Behind the hollow shoulder drive of a robot arm, something must hold the end of a plastic cable pipe and the cable bundle that enters it. Please design that piece.

Take the pipe's axis as origin, and the plane of two cast bosses as the base.

- Bosses: M5 threads at x = 34, y = ±68 mm.
- Pipe: 30.2 mm across, with a flat 14.2 mm from the axis on the −x side. It reaches 7.4 mm beyond the base plane. It must neither turn nor slide.
- Bundle: 12 mm, led in along x and held by a bought P-clip centred at x = 34, y = 0. The clip's M4 screw is at y = −13.
- A motor's leads are to be tied down near x = 34, y = −33, some 30 mm before their plug.
- Someone may pull on the bundle with 100 N.
- An encoder's hub turns 11 mm inside the base plane.

It's dry there, under a cover. 1,000 a year.

One flat strap does all of it, so it is cut by laser from DC01 plate, tapped and zinc plated, with no bends.

The strap is 15 mm wide and spans the two bosses. An eye grows from its middle round the pipe. The eye's hole is D-shaped, with about 0.2 mm of room: the flat stops the pipe turning, and an M3 set screw through the eye's edge, against that flat, stops it sliding.

That screw settles the thickness. In 6.35 mm plate its hole leaves 1.7 mm on each side, and the eye's rim gives it 6.6 mm of thread. The same plate takes the clip's M4 thread directly, without a nut.

Two 5.5 mm holes, 10 mm apart, take a cable tie for the motor's leads. They are also the weakest place: a 100 N pull at mid-span gives 50 N × 40 mm = 2 N m there, about 31 MPa.

The part in CadQuery (millimetres):

```python
"""Shoulder bridge. z = 0 is its outer face, which carries the clip; the face at z = 6.35 lies on the bosses."""

import math
import cadquery as cq

CLIP_T = 1.5
CLIP_W = 12
ARM_TRUNK = 12
BRIDGE_X, BRIDGE_HALF, BRIDGE_T, BRIDGE_EYE, BRIDGE_TIE = 34, {2: 68, 3: 50}, 6.35, 21, -33
BRIDGE_ENDS = {j: [(BRIDGE_X, -half), (BRIDGE_X, half)] for j, half in BRIDGE_HALF.items()}


def clip_screw(size):
    """Where a clip's screw stands beside the bundle, and the face that the clip lies on."""
    return size / 2 + CLIP_T + 5.5, -size / 2 - CLIP_T


CLEARANCE = {3: 3.4, 4: 4.5, 5: 5.5, 6: 6.6, 8: 9, 10: 11}

PIPE_D = (30.2, 34.6)
PIPE_FLAT = 14.2
j = 2

strap = (
    cq.Workplane("XY")
    .center(BRIDGE_X, 0)
    .slot2D(2 * BRIDGE_HALF[j] + CLIP_W + 3, CLIP_W + 3, 90)
    .extrude(BRIDGE_T)
)

# the eye round the pipe, narrowing towards the strap along two tangents
neck_x, neck_r = BRIDGE_X - 10, 16
c = (BRIDGE_EYE - neck_r) / neck_x
s = math.sqrt(1 - c**2)
eye = (
    cq.Workplane("XY")
    .moveTo(BRIDGE_EYE * c, BRIDGE_EYE * s)
    .threePointArc((-BRIDGE_EYE, 0), (BRIDGE_EYE * c, -BRIDGE_EYE * s))
    .lineTo(neck_x + neck_r * c, -neck_r * s)
    .threePointArc((neck_x + neck_r, 0), (neck_x + neck_r * c, neck_r * s))
    .close()
    .extrude(BRIDGE_T)
)

# the pipe's bore, with its flat
bore_r = PIPE_D[0] / 2 + 0.25
flat = PIPE_FLAT + 0.2
flat_half = math.sqrt(bore_r**2 - flat**2)
bore = (
    cq.Workplane("XY")
    .moveTo(-flat, -flat_half)
    .threePointArc((bore_r, 0), (-flat, flat_half))
    .close()
    .extrude(BRIDGE_T)
)

set_screw = (
    cq.Workplane("YZ", origin=(-BRIDGE_EYE - 1, 0, BRIDGE_T / 2))
    .circle(3 / 2)
    .extrude(BRIDGE_EYE + 1 - PIPE_FLAT)
)  # tapped for the set screw

holes = (
    cq.Workplane("XY")
    .pushPoints(BRIDGE_ENDS[j] + [(BRIDGE_X, BRIDGE_TIE - 5), (BRIDGE_X, BRIDGE_TIE + 5)])
    .circle(CLEARANCE[5] / 2)
    .extrude(BRIDGE_T)
)  # for its screws, and for a cable tie

clip_hole = (
    cq.Workplane("XY")
    .center(BRIDGE_X, -clip_screw(ARM_TRUNK)[0])
    .circle(4 / 2)
    .extrude(BRIDGE_T)
)

result = strap.union(eye).cut(bore).cut(set_screw).cut(holes).cut(clip_hole)
```
